A drone's motor stands on top of its speed controller, and this part encloses the controller and carries the motor, 3,000 times a year, in rain and dust. Measured from the rotor's axis and the top of the shelf below, the shelf runs from x = -85 to 35 mm and is 60 mm wide, 3 mm thick and free to be drilled; the controller, 102 x 38 x 10 mm, is centred at x = -29, and two capacitors 13 mm across stand at x = -73, y = ±8, up to 27 mm high. The motor's foot has a 34 mm pilot 2 mm long and four M4 threads on a 50 mm circle at 45 degrees, its three leads, 4.8 mm thick and 6 mm apart, rise at x = -39.5, its rotor, 102 mm across, begins 6 mm above the foot, and it pulls up with 155 N and twists with 6.9 N m.

Stiff walls, a deep hood and 3,000 a year suit die casting in A380. The shape draws straight off the shelf side, with 1.5 degrees of draft outside and 2.5 inside.

The roof is 16 mm high. That is 10 for the controller, 0.8 of air, 2.2 for the button heads of the motor's screws, and 3 mm of roof to carry the pull. Only the capacitors need more, so a hood 32 mm high covers them. Its base ends at x = -62, which is 11 mm clear of the turning rotor.

Side walls are 2 mm at the base. Four corner bosses are tapped M3 from below, so screws through the shelf hold the housing without outside flanges.

The 34 mm pilot hole, the four 4.5 mm motor holes and an 8 x 20 mm slot for the leads' grommet are machined afterwards, because the motor must stand true to the axis.

The model, in FreeCAD:

```python
"""Controller housing."""

import math

import FreeCAD as App
import Part
from FreeCAD import Vector


def cos(degrees):
    return math.cos(math.radians(degrees))


def sin(degrees):
    return math.sin(math.radians(degrees))


def tan(degrees):
    return math.tan(math.radians(degrees))


def polar(r, degrees, z=0):
    return Vector(r * cos(degrees), r * sin(degrees), z)


UP = Vector(0, 0, 1)
DOWN = Vector(0, 0, -1)
SIDES = (1, -1)
PITCH = 0.5
LEAD = 0.5  # lead-in chamfer
MOUNT_START = -85
SHELF_END = 35
SHELF_W = 60
HOUSING_BOLTS = [(x, 26 * s) for x in (MOUNT_START + 5, SHELF_END - 5) for s in SIDES]
HOUSING_H, HOUSING_WALL, ROOF_T, HOOD_X, HOOD = 16, 2, 3, -73, (22, 42, 32)
DRAFT_OUT, DRAFT_IN = 1.5, 2.5
PHASE_X = -39.5
PHASE_SLOT = (20, 8)
PILOT_D = 34
FOOT_PCD = 50


def outline(corners, inset=0, z=0):
    """A wire from counterclockwise square corners (x, y, radius), drawn in by the inset."""
    points = [Vector(x, y, z) for x, y, r in corners]
    arcs = []
    for k, p in enumerate(points):
        back = (points[k - 1] - p).normalize()
        on = (points[(k + 1) % len(points)] - p).normalize()
        turn = 1 if back.cross(on).z < 0 else -1  # -1 at an inside corner
        r = corners[k][2] - turn * inset
        p = p + (back + on) * (turn * inset)
        middle = p + (back + on) * (r - r / math.sqrt(2))
        arcs.append((p + back * r, middle, p + on * r))
    edges = []
    for k, (start, middle, end) in enumerate(arcs):
        edges.append(Part.Arc(start, middle, end).toShape())
        edges.append(Part.LineSegment(end, arcs[(k + 1) % len(arcs)][0]).toShape())
    return Part.Wire(edges)


def rectangle(x, length, width, r):
    """Corners of a rounded rectangle centred on (x, 0)."""
    a, b = length / 2, width / 2
    return [(x + a, b, r), (x - a, b, r), (x - a, -b, r), (x + a, -b, r)]


def drafted(corners, height, draft, top_radius=0):
    """A block that narrows upwards, with its top edges rounded."""
    top = outline(corners, height * tan(draft), height)
    block = Part.makeLoft([outline(corners), top], True, True)
    if top_radius:
        block = block.makeFillet(top_radius, [e for e in block.Edges if e.CenterOfMass.z > height - 0.01])
    return block


def housing_skin():
    shelf = rectangle((MOUNT_START + SHELF_END) / 2, SHELF_END - MOUNT_START, SHELF_W, 4)
    skin = drafted(shelf, HOUSING_H, DRAFT_OUT)
    hood = drafted(rectangle(HOOD_X, *HOOD[:2], 5), HOOD[2], DRAFT_OUT, 2.5)
    return skin.fuse(hood).removeSplitter()


def housing_room():
    """The hollow, drawn in at each corner round a screw boss."""
    x0, x1, y, boss = MOUNT_START + HOUSING_WALL, SHELF_END - HOUSING_WALL, SHELF_W / 2 - HOUSING_WALL, 6.5
    half = [(x1, y - boss, 2), (x1 - boss, y - boss, 3), (x1 - boss, y, 2), (x0 + boss, y, 2), (x0 + boss, y - boss, 3), (x0, y - boss, 2)]
    corners = half + [(x, -y, r) for x, y, r in reversed(half)]
    room = drafted(corners, HOUSING_H - ROOF_T, DRAFT_IN, 0.8)
    hood = drafted(rectangle(HOOD_X, HOOD[0] - 3, HOOD[1] - 3, 4), HOOD[2] - HOUSING_WALL, DRAFT_IN, 1.5)
    return room.fuse(hood).removeSplitter()


def phase_slot():
    r = PHASE_SLOT[1] / 2
    y = PHASE_SLOT[0] / 2 - r
    x, z = PHASE_X, HOUSING_H
    a, b = Vector(x + r, y, z), Vector(x - r, y, z)
    c, d = Vector(x - r, -y, z), Vector(x + r, -y, z)
    wire = Part.Wire([
        Part.Arc(a, Vector(x, y + r, z), b).toShape(),
        Part.LineSegment(b, c).toShape(),
        Part.Arc(c, Vector(x, -y - r, z), d).toShape(),
        Part.LineSegment(d, a).toShape(),
    ])
    return Part.Face(wire).extrude(DOWN * (ROOF_T + 1))


housing = housing_skin().cut(housing_room())

roof = Vector(0, 0, HOUSING_H)
housing = housing.cut(Part.makeCylinder(PILOT_D / 2, ROOF_T + 1, roof, DOWN))
housing = housing.cut(phase_slot())
housing = housing.cut(Part.makeCone(PILOT_D / 2 + LEAD, PILOT_D / 2 - LEAD, 2 * LEAD, roof, DOWN))

# tapped holes for the housing bolts
for x, y in HOUSING_BOLTS:
    housing = housing.cut(Part.makeCylinder((3 - PITCH) / 2, 10, Vector(x, y, 0), UP))
    housing = housing.cut(Part.makeCylinder(3 / 2, 8, Vector(x, y, 0), UP))

# clearance holes in the roof
for k in range(4):
    at = polar(FOOT_PCD / 2, 45 + 90 * k, HOUSING_H)
    housing = housing.cut(Part.makeCylinder(4.5 / 2, ROOF_T + 1, at, DOWN))

result = housing.removeSplitter()
Part.show(result)
```
